- Front half of a filament feeder's housing, and its visible face.
- Datum: motor shaft axis at the motor's face; x right, y up, z toward the user.
- Body: meets the lid at z = 16, its outer walls at z = 24.3. Pegs 2.5 × 3 mm at (−11, 15) and (22, −9). Its left wall, 2 mm thick, is notched from y = 10.6 up, down to z = 17.3, for a tab on the lid.
- Driven shaft: axis (15.56, 15.56); its 9 × 3 mm bearing, at z = 23 to 26, stays in the lid and carries 50 N.
- Lever: its 10 mm hub on the motor shaft ends at z = 23.5 and must be kept on. The 5 mm shaft runs on to z = 24 and must turn freely.
- Outlet, x = 11.1: half of a groove mount, neck 12 mm from y = −18.5 to −12.5, between hexagonal collars 16 mm across flats that reach from y = −20.7 to −8.8. A guide above, 6.2 mm square and narrowing to 5.94 mm at y = 6, on a foot 10 mm square and 2.4 mm high, set 1 mm to the right, needs steadying at y = 6.
- Tension screw at y = 22.7, z = 16: its nut, 7 mm across flats, slides between x = −18.5 and −12. It must not turn, and its setting must be visible.
- M3 screws at (−15.5, ±15.5) and (21.2, −15.5), heads seated at z = 26.
- 50,000 a year.

The lid carries one end of the driven shaft, so it has to be located, not just screwed on. Ribbed holes take the body's two pegs and bring the bearings into line. The bearing itself is pressed into six crush ribs in a 12.6 mm boss.

It is moulded in PA6-GF30 with a 3 mm face plate. Behind the plate stand the outlet's second half, the cover of the tension screw, and a boss that ends 0.2 mm from the lever's hub. A small fork steadies the guide.

The screw heads sink into 6.4 mm counterbores. The roof slopes over the tension screw, and a window in it shows the nut. The roof ends above the window in a land, because a feather edge would fill badly and break. Three small openings core the thick cover. Raised arrows, 0.3 mm high, show which way the shaft turns and the filament runs.

CAD program (CadQuery, mm):

```python
"""Lid."""

from math import cos, radians, sin, tan
import cadquery as cq

DRAFT = 0.6
WALL = 2
M3 = 3
EDGE = 0.3  # broken edges
FIT = 0.2  # play of moulded faces
SNUG = 0.1  # play of moulded faces that locate, at the split; deeper in, the draft takes it up
CRUSH_RIBS, CRUSH_RIB_ANGLE, LEAD_IN = 6, 15, 0.4  # moulded seats
PRESS = 0.1
LOCATE = 0.05
MOTOR_PITCH = 31
HALF = MOTOR_PITCH / 2
BACK = 2.5  # body's back
FLOOR = 6  # floor of the outlet's pockets in the body; the lid's are as deep
SPLIT = BACK + 13.5  # plane of the filament, where body and lid meet
SEAM, LID_BACK, LID_FACE = 24.3, 26, 29
MODULE = 0.5
PINION_TEETH = 22
GEAR_TEETH = 66
CENTRES = MODULE * (PINION_TEETH + GEAR_TEETH) / 2
HOB_ANGLE = 45
HOB = (CENTRES * cos(radians(HOB_ANGLE)), CENTRES * sin(radians(HOB_ANGLE)))
BEARING = (5, 6.3, 9, 3)  # bore, inner ring, outside, width
FRONT_BEARING = LID_BACK - BEARING[3]
BOSS_D = 12.6
RELIEF_D = 7.6
FILAMENT_X = 11.1
LEFT, RIGHT, BOTTOM, TOP, CORNER = -21.7, 25, -20.7, 22.5, 2.7
NOTCH_BOTTOM = 10.6
NOTCH_BACK = 17.3
TAB_TOP = 12.3
LONG_SCREWS, SHORT_SCREW = [(-HALF, HALF), (-HALF, -HALF)], (21.2, -HALF)
CLEAR_D, POST_D, COUNTERBORE_D, SIGHT_D = 3.4, 7, 6.4, 6.5
OPENING_X, OPENING_Y, OPENING_PITCH, OPENING_SIZE, OPENING_DEPTH = -14.7, 20.3, 3.5, (2.4, 2), 6.5
ARROW_H, ARROW_W, ARROW_HEAD, ARROW_R, ARROW_ARC, ARROW_FROM, ARROW_TO = 0.3, 1.8, (4.2, 3.4), 9.3, (161, 290), -3.3, -13
PEGS = [(-11, 15), (22, -9)]
PEG_D = 2.5
PEG_HOLE_DEPTH = 8.5
STOP_Y = 11  # underside of the block that stops the lever
COLLAR_D, NECK_D, NECK_H, LOWER_COLLAR, UPPER_COLLAR = 16, 12, 6, 2.2, 3.7
NECK_BOTTOM = BOTTOM + LOWER_COLLAR
NECK_TOP = NECK_BOTTOM + NECK_H
ADAPTOR_TOP = NECK_TOP + UPPER_COLLAR
BLOCK_LEFT, BLOCK_TOP, RIB_T = 1, -4.2, 1.7
GUIDE_W = 6.2
GUIDE_FOOT_W = 10
GUIDE_FOOT_H = 2.4
GUIDE_KEY = 1
FORK_Y = 6
SPRING_Y, HOUSING_RIGHT, HOUSING_BOTTOM, HOUSING_TOP, ROOF_FROM = 22.7, -8.2, 17.4, 28.1, 17
WINDOW_X, WINDOW_Y, WINDOW_BROW = (-19.1, -9.7), (22.9, 24.8), 22.3
END_WALL, CHANNEL = LEFT + WALL, 6.8
SHANK_D = 3.9
SCREW_COLLAR_T = 1.2
NUT_X, NUT_AF, NUT_T = -16.5, 7, 3.2
NUT_TRAVEL = (END_WALL + SCREW_COLLAR_T - NUT_X, 1.3)  # from the screw's collar to the end of the channel's hexagon
LEVER_HUB_D = 10
HUB_FRONT = 23.5


def level(z):
    return cq.Workplane("XY", origin=(0, 0, z))


def along_screw(x):
    """The plane across the tension screw at x."""
    return cq.Workplane(cq.Plane((x, SPRING_Y, SPLIT), (0, 0, 1), (1, 0, 0)))


def along_filament(y):
    """The plane across the filament at y."""
    return cq.Workplane(cq.Plane((FILAMENT_X, y, SPLIT), (1, 0, 0), (0, 1, 0)))


def polar(centre, radius, angle):
    return (centre[0] + radius * cos(radians(angle)), centre[1] + radius * sin(radians(angle)))


def span(z, x0, x1, y0, y1):
    """A rectangle at height z by its sides."""
    return level(z).moveTo((x0 + x1) / 2, (y0 + y1) / 2).rect(x1 - x0, y1 - y0)


def discs(z, diameter, *centres):
    return level(z).pushPoints(list(centres)).circle(diameter / 2)


def ribbed_seat(diameter, press, depth):
    """Room for a round part, from its lead-in at z = 0 upward: crush ribs grip the part, the flutes between them stay clear."""
    grip, clear, step = (diameter - press) / 2, (diameter + FIT) / 2, 360 // CRUSH_RIBS
    half = CRUSH_RIB_ANGLE / 2
    outline = cq.Workplane("XY").moveTo(*polar((0, 0), grip, step // 2 - half))
    for at in range(step // 2, 360, step):
        outline = outline.threePointArc(polar((0, 0), grip, at), polar((0, 0), grip, at + half))
        outline = outline.threePointArc(polar((0, 0), clear, at + step / 2), polar((0, 0), grip, at + step - half))
    lead_in = cq.Workplane(obj=cq.Solid.makeCone(clear + 0.05, grip - 0.05, LEAD_IN))
    return outline.close().extrude(depth).union(lead_in)


def outlet_block(z):
    """Outline of the block that holds guide and adaptor, half in the body and half in the lid."""
    return level(z).polyline([
        (BLOCK_LEFT, BOTTOM), (RIGHT - CORNER, BOTTOM), (RIGHT, BOTTOM + CORNER), (RIGHT, BLOCK_TOP - CORNER), (RIGHT - CORNER, BLOCK_TOP),
        (BLOCK_LEFT + 4, BLOCK_TOP), (BLOCK_LEFT, BLOCK_TOP - 3.4),
    ]).close()


def shared_rooms(way):
    """What is hollow on one side of the split (-1 body, 1 lid): the nut's channel and the outlet's pockets."""
    collar, neck, foot, guide = (COLLAR_D + FIT) / 2, NECK_D / 2, (GUIDE_FOOT_W + FIT) / 2, (GUIDE_W + SNUG) / 2
    depth = way * (SPLIT - FLOOR)
    # the pockets' sides key the adaptor's hexagons; the rib between them wedges into its groove
    rooms = (
        span(SPLIT, FILAMENT_X - collar, FILAMENT_X + collar, NECK_TOP - SNUG / 2, ADAPTOR_TOP + FIT / 2)
        .extrude(depth, taper=DRAFT)
        .union(span(SPLIT, FILAMENT_X - collar, FILAMENT_X + collar, BOTTOM - 1, NECK_BOTTOM + SNUG / 2).extrude(depth, taper=DRAFT))
        .union(
            span(SPLIT, FILAMENT_X + GUIDE_KEY - foot, FILAMENT_X + GUIDE_KEY + foot, ADAPTOR_TOP - 1, ADAPTOR_TOP + GUIDE_FOOT_H + SNUG / 2)
            .extrude(depth, taper=DRAFT)
        )
        .union(  # cores the neck's rib
            span(SPLIT, FILAMENT_X - neck - 0.6, FILAMENT_X + neck + 0.6, NECK_BOTTOM + RIB_T, NECK_TOP - RIB_T)
            .extrude(depth, taper=DRAFT)
        )
        .union(span(SPLIT, FILAMENT_X - guide, FILAMENT_X + guide, ADAPTOR_TOP, BLOCK_TOP + 1).extrude(way * guide, taper=DRAFT))
    )
    # crush ribs in both halves take up the neck's play
    neck_seat = ribbed_seat(NECK_D, PRESS, ADAPTOR_TOP - BOTTOM).rotate((0, 0, 0), (1, 0, 0), -90)
    rooms = rooms.union(neck_seat.translate((FILAMENT_X, BOTTOM, SPLIT)))
    return (
        rooms
        .union(along_screw(END_WALL).circle((SHANK_D + FIT) / 2).extrude(-2 * WALL))
        .union(along_screw(END_WALL).circle(CHANNEL / 2).extrude(HOUSING_RIGHT - END_WALL + 1))
        .union(  # keeps the nut from turning; its end stops the nut
            along_screw(END_WALL)
            .polygon(6, (NUT_AF + FIT) / cos(radians(30)))
            .extrude(NUT_X + NUT_T + NUT_TRAVEL[1] - END_WALL)
        )
    )


def lid_outline(z):
    return level(z).polyline([
        (LEFT, TOP), (LEFT, BOTTOM + CORNER), (LEFT + CORNER, BOTTOM), (RIGHT - CORNER, BOTTOM),
        (RIGHT, BOTTOM + CORNER), (RIGHT, TOP - CORNER), (RIGHT - CORNER, TOP),
    ]).close()


def arrow_head(at, heading):
    plane = cq.Plane((*at, LID_FACE), (cos(radians(heading)), sin(radians(heading)), 0), (0, 0, 1))
    return cq.Workplane(plane).polyline([(0, -ARROW_HEAD[0] / 2), (ARROW_HEAD[1], 0), (0, ARROW_HEAD[0] / 2)]).close()


def lid_window():
    """Opening in the roof, through which the nut's setting is seen."""
    window = span(LID_FACE, *WINDOW_X, *WINDOW_Y).extrude(SPLIT + 1 - LID_FACE, taper=DRAFT)
    # the roof ends above it in a land, not in a feather edge
    brow = span(LID_FACE, *WINDOW_X, WINDOW_Y[0], HOUSING_TOP).extrude(WINDOW_BROW - LID_FACE, taper=DRAFT)
    return window.union(brow)


stem = (GUIDE_W + SNUG) / 2 - (FORK_Y - ADAPTOR_TOP - GUIDE_FOOT_H) * tan(radians(DRAFT))

lid = (
    lid_outline(LID_BACK).extrude(LID_FACE - LID_BACK, taper=DRAFT)
    .union(span(LID_BACK, LEFT, HOUSING_RIGHT, HOUSING_BOTTOM, HOUSING_TOP).extrude(LID_FACE - LID_BACK, taper=DRAFT))
)

# rim, with pads behind the counterbores
rim_h = LID_BACK - SEAM
spread = rim_h * tan(radians(DRAFT))  # the rim's hollows widen towards the seam
pad_end = -HALF + POST_D / 2 + 1
rim = (
    lid_outline(LID_BACK).extrude(-rim_h, taper=DRAFT)
    .cut(lid_outline(SEAM).offset2D(spread - WALL, "intersection").extrude(rim_h, taper=DRAFT))
    .cut(span(SEAM, LEFT - 1, LEFT + WALL + 1, TAB_TOP - spread, HOUSING_BOTTOM + spread).extrude(rim_h, taper=DRAFT))
    .union(discs(LID_BACK, COUNTERBORE_D + 3, LONG_SCREWS[0]).extrude(-rim_h, taper=DRAFT))
    .union(span(LID_BACK, LEFT + WALL - 0.5, pad_end, BOTTOM + WALL - 0.5, pad_end).extrude(-rim_h, taper=DRAFT))
)
lid = lid.union(rim)

# cover of the spring housing, upper post and outlet block
inside = SPLIT - LID_BACK
lid = (
    lid
    .union(span(LID_BACK, LEFT, HOUSING_RIGHT, HOUSING_BOTTOM, HOUSING_TOP).extrude(inside, taper=DRAFT))
    .union(discs(LID_BACK, POST_D, LONG_SCREWS[0]).extrude(inside, taper=DRAFT))
    .union(outlet_block(LID_BACK).extrude(inside, taper=DRAFT))
    .union(  # takes a peg, clear of the lever's toe
        span(LID_BACK, -HALF - 1, HOUSING_RIGHT, STOP_Y + LEAD_IN, HOUSING_BOTTOM + 1).extrude(inside, taper=DRAFT)
    )
    .union(  # fork that steadies the guide's nose
        span(LID_BACK, FILAMENT_X - stem - RIB_T, FILAMENT_X + stem + RIB_T, FORK_Y, FORK_Y + RIB_T).extrude(inside, taper=DRAFT)
    )
)
lid = lid.cut(
    along_filament(FORK_Y)
    .polyline([(-stem - LEAD_IN, 0), (-stem, -1), (-stem, -stem), (stem, -stem), (stem, -1), (stem + LEAD_IN, 0)])
    .close()
    .extrude(RIB_T)
)
for at in PEGS:
    lid = lid.cut(ribbed_seat(PEG_D, LOCATE, PEG_HOLE_DEPTH).translate((*at, SPLIT)))

# tab
tab_h = NOTCH_BACK + FIT - LID_BACK
lid = (
    lid
    .union(span(LID_BACK, LEFT, -HALF, NOTCH_BOTTOM + FIT, TAB_TOP).extrude(tab_h, taper=DRAFT))
    .union(span(LID_BACK, -HALF - M3, -HALF, NOTCH_BOTTOM + FIT, HALF).extrude(tab_h, taper=DRAFT))  # ties it to the post
    .union(discs(LID_BACK, BOSS_D, HOB).extrude(-BEARING[3], taper=DRAFT))  # bearing boss
    .union(level(LID_BACK).circle(LEVER_HUB_D / 2).extrude(HUB_FRONT + FIT - LID_BACK, taper=DRAFT))  # keeps the lever on the shaft
)

# sloping roof
lid = lid.cut(
    cq.Workplane("ZY")
    .polyline([(ROOF_FROM, HOUSING_TOP), (LID_FACE, TOP), (LID_FACE, HOUSING_TOP)])
    .close()
    .extrude(2 * RIGHT, both=True)
)
lid = lid.faces(">Z").edges().filter(lambda e: e.Center().y < TOP - 1).fillet(EDGE)
lid = lid.cut(shared_rooms(1)).cut(lid_window())

# three openings core the spring housing's cover
lid = lid.cut(
    level(LID_FACE)
    .center(OPENING_X, OPENING_Y)
    .rarray(OPENING_PITCH, 1, 3, 1)
    .rect(*OPENING_SIZE)
    .extrude(-OPENING_DEPTH, taper=DRAFT)
)
lid = (
    lid
    .cut(discs(SPLIT, CLEAR_D + 0.1, *LONG_SCREWS, SHORT_SCREW).extrude(LID_FACE - SPLIT, taper=DRAFT))
    .cut(level(SPLIT).circle(SIGHT_D / 2 + 0.1).extrude(LID_FACE - SPLIT, taper=DRAFT))
    .cut(discs(LID_FACE, COUNTERBORE_D, *LONG_SCREWS, SHORT_SCREW).extrude(LID_BACK - LID_FACE))
    .cut(ribbed_seat(BEARING[2], PRESS, BEARING[3]).translate((*HOB, FRONT_BEARING)))
    .cut(discs(FRONT_BEARING, RELIEF_D, HOB).extrude(BEARING[3] + 0.5))
)

# raised arrows: the way the hob turns and the filament runs
arc_from, arc_to = ARROW_ARC
arc_middle = (arc_from + arc_to) / 2
inner, outer = ARROW_R - ARROW_W / 2, ARROW_R + ARROW_W / 2
turn = (
    level(LID_FACE)
    .moveTo(*polar(HOB, outer, arc_from))
    .threePointArc(polar(HOB, outer, arc_middle), polar(HOB, outer, arc_to))
    .threePointArc(polar(polar(HOB, ARROW_R, arc_to), ARROW_W / 2, arc_to + 90), polar(HOB, inner, arc_to))
    .threePointArc(polar(HOB, inner, arc_middle), polar(HOB, inner, arc_from))
    .threePointArc(polar(polar(HOB, ARROW_R, arc_from), ARROW_W / 2, arc_from - 90), polar(HOB, outer, arc_from))
    .close()
    .extrude(ARROW_H)
    .union(arrow_head(polar(HOB, ARROW_R, arc_to), arc_to + 100).extrude(ARROW_H))
)
run = (
    span(LID_FACE, FILAMENT_X - ARROW_W / 2, FILAMENT_X + ARROW_W / 2, ARROW_TO, ARROW_FROM)
    .extrude(ARROW_H)
    .union(arrow_head((FILAMENT_X, ARROW_TO), -90).extrude(ARROW_H))
)
lid = lid.union(turn).union(run)

result = lid
```
